Holds the fixed stem of a coolant valve on the axis while the coolant flows past. Datum: the valve body's rear end face, positive toward the hose.

- Valve body: 16.2 mm bore, to centre on.
- Hose adapter: 18.9 mm recess. Its flat floor, open inside 12.5 mm, must clamp this part at +3 with 15 Nm on an M20 thread.
- Stem: 4 mm shoulder at -0.8, then a 2.95 mm tail, rolled over at +3.
- Valve sleeve: its end face, 13.3 to 15.6 mm in diameter, stops here at -0.8.
- Valve spring: 12.3 mm outside, 10.1 mm inside, seated at +1.2 and kept central; up to 39 N.
- Flow: 11.4 l/min, with at least 45 mm² open once the spring is in place.
- The stem pulls toward the mouth with 213 N at 30 bar burst pressure.
- Water-glycol, 5 to 65 °C.
- 50,000 a year, and cost matters.

Three windows with small corners would be slow to mill 50,000 times a year, so the support is metal injection moulded in stainless 316. The back is one flat face to sinter on, and hub and pocket have draft. Only the hub's hole is cut afterwards, reamed from 2.6 to 3 mm and countersunk.

A 16.1 mm spigot centres it in the body. The 18.6 mm disc behind it is 3 mm thick and is clamped by the adapter. A pocket, 12.7 mm wide, holds the spring's end central.

Three spokes, 1.2 mm wide, join the 4.6 mm hub to the rim. The windows between them total 63 mm², and the spring's end leaves 53 open.

The spokes are the weak point. Each is 1.8 mm thick and 3.1 mm long and takes 71 N at 30 bar. Held at both ends, it sees 71 x 3.1 / 2 over 0.65 mm³, or 170 MPa. That is close to yield, so the burst test must confirm it.

The model, in CadQuery:

```python
"""Stem support. Z = 0 is the spigot's front face, at -0.8 from the valve body's end face; z runs toward the hose."""

import cadquery as cq

EDGE = 0.2
CHAMFER = 0.3
PLAY = 0.1  # on the diameter of what slides
PITCH = 1
BODY_THREAD = 20
CHAMBER_D = 16.2
SUPPORT_SEAT_D = BODY_THREAD - 1.1 * PITCH
SUPPORT_D, SUPPORT_T, SPIGOT_D, SPIGOT_L, SPRING_SEAT = SUPPORT_SEAT_D - 3 * PLAY, 3.8, CHAMBER_D - PLAY, 0.8, 2
HUB_D, HUB_TIP_D, HUB_BORE_D, HUB_MOUTH_D = 4.6, 4.4, 3, 3.4
SPOKES, SPOKE_W, WINDOW_D, WINDOW_R = 3, 1.2, 10.8, 0.5
POCKET_D = 12.7


def revolved(profile):
    """Revolves (diameter, z) corners, listed from front to rear, about the axis."""
    points = [(0, profile[0][1]), *[(d / 2, z) for d, z in profile], (0, profile[-1][1])]
    return cq.Workplane("XZ").polyline(points).close().revolve(360, (0, 0, 0), (0, 1, 0))


# 63 mm2 of windows, of which the spring's end leaves 53
openings = (
    cq.Workplane("XY")
    .circle(WINDOW_D / 2)
    .circle(HUB_D / 2)
    .extrude(SUPPORT_T)
    .polarArray(WINDOW_D / 2, 0, 360, SPOKES)
    .rect(WINDOW_D - HUB_BORE_D, SPOKE_W)
    .cutBlind(SUPPORT_T)
    .edges("|Z")
    .fillet(WINDOW_R)
)

support = (
    revolved([(SPIGOT_D - 2 * CHAMFER, 0), (SPIGOT_D, CHAMFER), (SPIGOT_D, SPIGOT_L), (SUPPORT_D, SPIGOT_L),
              (SUPPORT_D, SUPPORT_T - CHAMFER), (SUPPORT_D - 2 * CHAMFER, SUPPORT_T)])
    .cut(revolved([(POCKET_D + EDGE, 0), (POCKET_D, SPRING_SEAT)]))
    .union(revolved([(HUB_TIP_D, 0), (HUB_D, SPRING_SEAT)]))
    .cut(openings)
    .cut(revolved([(HUB_MOUTH_D, 0), (HUB_BORE_D, EDGE), (HUB_BORE_D, SUPPORT_T)]))
)

result = support
```
